The axle of an AGV drive unit rocks ±4° on a hardened pin of 29.97 mm, and two of these, one at each end, carry it there: 600 a year. Seen from the middle of the pin, the iron housing offers a 36 mm bore from 42 to 72 mm, and a steel lug's flat face stands at 76 mm. Each takes 14.7 kN steadily and up to 21 kN under full pull, with 3.2 kN along the pin against the lug, greased, in a dusty hall.

Slow rocking under high load suits a plain greased bush. Phosphor bronze runs well on the hardened pin, and the part is turned from tube with seat and bore in one chucking.

The outside is 36.06 mm for a press fit. Pressing closes the 30.1 mm bore by about 0.05 mm, which leaves some 0.08 mm of play on the pin. Less its grease groove, the bore bears over 29.4 mm, so 21 kN makes 21,000/(30 × 29.4) = 24 MPa.

A 46 mm flange takes the push along the pin, so the iron housing never rubs on the lug. It is 3.7 mm thick in the 4 mm gap and leaves 0.3 mm of float. Chamfers lead the bush into the housing and the pin into the bush.

In a plain bore, the grease put in at assembly couldn't be renewed: rocking presses it out from under the load, dust gets in and the bush wears. So the bore has a ring groove, 3 mm wide and 0.5 mm deep, 65 mm from the middle of the pin, and a 2.5 mm hole leads into it through the wall. The housing's designer is asked for an M6 grease nipple at the same 65 mm, in a hole tapped through to the bush. It points 15° above level, so that a grease gun reaches it over the wheel. The bush is pressed in with its hole in line with the nipple's.

The part in build123d (millimetres):

```python
"""Pivot bush; z = 0 on the lug's face, 76 mm from the middle of the pin, and z points away from that middle."""

from build123d import *

LUG_X = 76
PIN_D = 30
BUSH_D, BUSH_FLANGE_D = 36, 46
BUSH_PRESS, BUSH_PLAY, BUSH_FLOAT = 0.06, 0.1, 0.3  # the bore closes by about 0.05 when pressed in, and is greased
BOSS_FROM = 42
BOSS_TO = 72
GROOVE_W, GROOVE_DEPTH, GROOVE_Z = 3, 0.5, 65 - LUG_X  # ring groove that spreads fresh grease round the pin
GREASE_HOLE_D = 2.5  # pressed in in line with the housing's grease nipple


def corners(outline):
    """The (radius, z) points of a turned outline, with its chamfers cut."""
    plain = [Vector(p[0] / 2, p[1]) for p in outline]
    points = []
    for k, p in enumerate(outline):
        around = (plain[k - 1], plain[(k + 1) % len(plain)])
        points += [plain[k] + (q - plain[k]).normalized() * p[2] for q in around] if len(p) > 2 else [plain[k]]
    return [(p.X, p.Y) for p in points]


def section(outline, plane=Plane.XZ):
    with BuildSketch(plane) as sketch:
        with BuildLine():
            Polyline(*corners(outline), close=True)
        make_face()
    return sketch.sketch


BUSH_END = BOSS_FROM - LUG_X
PIVOT_BUSH = [(PIN_D + BUSH_PLAY, BUSH_END, 0.5), (BUSH_D + BUSH_PRESS, BUSH_END, 0.8), (BUSH_D + BUSH_PRESS, BOSS_TO - LUG_X), (BUSH_FLANGE_D, BOSS_TO - LUG_X, 0.3),
              (BUSH_FLANGE_D, -BUSH_FLOAT, 0.3), (PIN_D + BUSH_PLAY, -BUSH_FLOAT, 0.8),
              (PIN_D + BUSH_PLAY, GROOVE_Z + GROOVE_W / 2), (PIN_D + BUSH_PLAY + 2 * GROOVE_DEPTH, GROOVE_Z + GROOVE_W / 2),
              (PIN_D + BUSH_PLAY + 2 * GROOVE_DEPTH, GROOVE_Z - GROOVE_W / 2), (PIN_D + BUSH_PLAY, GROOVE_Z - GROOVE_W / 2)]
outline = PIVOT_BUSH

with BuildPart() as piece:
    revolve(section(outline), Axis.Z)
    with Locations(Pos(0, 0, GROOVE_Z) * Rot(0, 90, 0)):  # grease hole, through one wall only
        Cylinder(GREASE_HOLE_D / 2, BUSH_D, align=(Align.CENTER, Align.CENTER, Align.MIN), mode=Mode.SUBTRACT)

result = piece.part
```
